We need the feet by which a robot cell's floor frame is anchored. Each joins the underside of a frame rail, 150 mm wide and of S235 hollow section, to one M16 floor anchor. Measured from the rail's outer face, the anchor stands 40 mm out at six places, 100 mm at one and 150 mm at one. The feet at the frame's corners reach past the rail's end: two by 25 mm, among them the one with the 150 mm anchor, and two by 45 mm. I want the same piece everywhere. The frame may stand up to 15 mm off the floor. When the arm brakes hard, an anchor can pull with 4 kN. The hall is dry, with some glue and cleaning water on the floor. A cell has eight feet and we build 100 cells a year, so 800.

One piece has to serve anchors from 40 to 150 mm outside the rail. I make it a flat plate, 280 x 210 x 10 mm, with one 18 mm hole 30 mm from its outer end. That leaves 250 mm on the other side of the hole. With the anchor 150 mm out, 100 mm still lies under the rail for welding; with it 40 mm out, the plate passes under the whole rail.

The far anchor sets the thickness. The plate reaches 25 mm past the rail's end there, so the rail holds 185 mm of its width. At the rail's face 4 kN x 150 mm bends a section of 185 x 10²/6 = 3,080 mm³, which makes 195 MPa, under the 235 MPa of S235. It also stays within the 15 mm allowed under the frame. The plate is laser-cut, hole included, with 5 mm corners, and is painted together with the frame. S235 welds to the rail without preparation.

CAD program (FreeCAD, mm):

```python
"""Anchor pad. The origin is the middle of its underside; x points out from the rail to the anchor, and z up. The rail's outer face lies at x = 70, 10 or -40, for an anchor 40, 100 or 150 mm out."""

import FreeCAD as App
import Part
from FreeCAD import Vector

PAD_T = 10
PAD_W, PAD_L, ANCHOR_D, ANCHOR_X = 280, 210, 18, 110

plate = Part.makeBox(PAD_W, PAD_L, PAD_T, Vector(-PAD_W / 2, -PAD_L / 2, 0))
plate = plate.makeFillet(5, [e for e in plate.Edges if e.BoundBox.ZLength > PAD_T / 2])

hole = Part.makeCylinder(ANCHOR_D / 2, PAD_T + 2, Vector(ANCHOR_X, 0, -1))

result = plate.cut(hole)
Part.show(result)
```
